A gripper must go on and off a robot's standard tool face. This part stays on the robot and receives the gripper's mounting ring.

Datum: the tool face, with depth measured away from the robot. Angles run anticlockwise as seen from the robot.

1. Robot side: Ø63 face; recess Ø31.5 × 6 mm; four M6 threads on Ø50 at 45°, 8.7 mm deep; a 6 mm pin hole at 90°, radius 25.
2. Screws: M6 × 10, heads Ø10 × 4, not to stand proud.
3. Gripper side: a ring of Ø32 bore, 11 mm thick, lies flat on this part. Four M4 cone-point screws run in through it, 5 mm from its contact face, at 15°, 105°, 195° and 285°. Tightening them must pull the ring home.
4. One 6 × 18 pin fixes the angle of all three parts. It is pressed into this part, and enters robot and ring by 5 to 6 mm each.
5. Load: 3 kg, and 14 N m of twist.
6. Workshop air; 3,000 a year.

Two round fits on one axis make this a turned part. 6061-T6 aluminium keeps it light, since its weight counts in the payload, and anodising guards it from handling.

- A Ø31.46 pilot, 4 mm high, centres it in the robot's recess.
- The disc is 7 mm thick. Recesses 4.2 mm deep hide the screw heads and leave 2.8 mm under them, so the screws reach 7.2 mm into the robot.
- A Ø31.9 spigot, 9 mm long, takes the ring. Its 0.1 mm of play lets spigot and pin enter together.
- Four conical dimples lie 4.7 mm from the shoulder, 0.3 mm nearer than the screws. The cones therefore press on one flank and draw the ring tight.
- The pin hole goes right through. At 14 N m the pin carries 14 / 0.025 = 560 N, or 13 MPa on the hole's wall.

The model, in FreeCAD:

```python
"""Adapter. Z = 0 is the tool face and Z points into the robot, so the pilot's heights are positive and all toward the gripper is negative."""

import FreeCAD as App
import Part
from FreeCAD import Vector
from math import cos, radians, sin

CLEARANCE = {2: 2.4, 2.5: 2.9, 3: 3.4, 4: 4.5, 6: 6.6}
CAP_HEAD = {2: 3.8, 2.5: 4.5, 3: 5.5, 4: 7, 6: 10}  # ISO 4762
LEAD_IN = 0.5
SLIP = 0.04  # play of pilots and bonded seats, on the diameter
SMALL_R = 31.5  # housing
ISO_PCD = 50
ISO_RECESS_D = 31.5
ISO_RECESS = 6
ISO_PIN_D = 6
ADAPTER_T = 7
SPIGOT_D, SPIGOT_L, SPIGOT_PLAY = 32, 9, 0.1  # the play lets spigot and dowel enter together
SET_SCREW_Z = 5
SET_SCREW_ANGLE = 15
DIMPLE_D, DIMPLE_PILOT, DIMPLE_DEPTH, DIMPLE_DRAW = 5, 2, 3, 0.3  # nearer the shoulder than the screws, which so draw the coupling home
ADAPTER_SCREW_SEAT = 2.8


def polar(r, angle, z=0):
    return Vector(r * cos(radians(angle)), r * sin(radians(angle)), z)


pilot_r, spigot_r = (ISO_RECESS_D - SLIP) / 2, (SPIGOT_D - SPIGOT_PLAY) / 2
bottom, top = -ADAPTER_T - SPIGOT_L, ISO_RECESS - 2
half_section = [
    (0, bottom),
    (spigot_r - LEAD_IN, bottom),
    (spigot_r, bottom + LEAD_IN),
    (spigot_r, -ADAPTER_T),
    (SMALL_R - LEAD_IN, -ADAPTER_T),
    (SMALL_R, -ADAPTER_T + LEAD_IN),
    (SMALL_R, -LEAD_IN),
    (SMALL_R - LEAD_IN, 0),
    (pilot_r, 0),
    (pilot_r, top - LEAD_IN),
    (pilot_r - LEAD_IN, top),
    (0, top),
    (0, bottom),
]
profile = Part.Face(Part.makePolygon([Vector(r, 0, z) for r, z in half_section]))
part = profile.revolve(Vector(0, 0, 0), Vector(0, 0, 1), 360)

holes = []
for k in range(4):
    angle = SET_SCREW_ANGLE + 90 * k
    place = polar(SPIGOT_D / 2, angle, DIMPLE_DRAW - ADAPTER_T - SET_SCREW_Z)
    inward = polar(-1, angle)
    holes.append(Part.makeCylinder(DIMPLE_PILOT / 2, DIMPLE_DEPTH, place, inward))
    holes.append(Part.makeCone(DIMPLE_D / 2, 0, DIMPLE_D / 2, place, inward))

for k in range(4):
    place = polar(ISO_PCD / 2, 45 + 90 * k, -ADAPTER_T)
    holes.append(Part.makeCylinder(CLEARANCE[6] / 2, ADAPTER_T, place))
    holes.append(Part.makeCylinder((CAP_HEAD[6] + 0.5) / 2, ADAPTER_T - ADAPTER_SCREW_SEAT, place))

holes.append(Part.makeCylinder(ISO_PIN_D / 2, ADAPTER_T, Vector(0, ISO_PCD / 2, -ADAPTER_T)))

result = part.cut(holes)
Part.show(result)
```
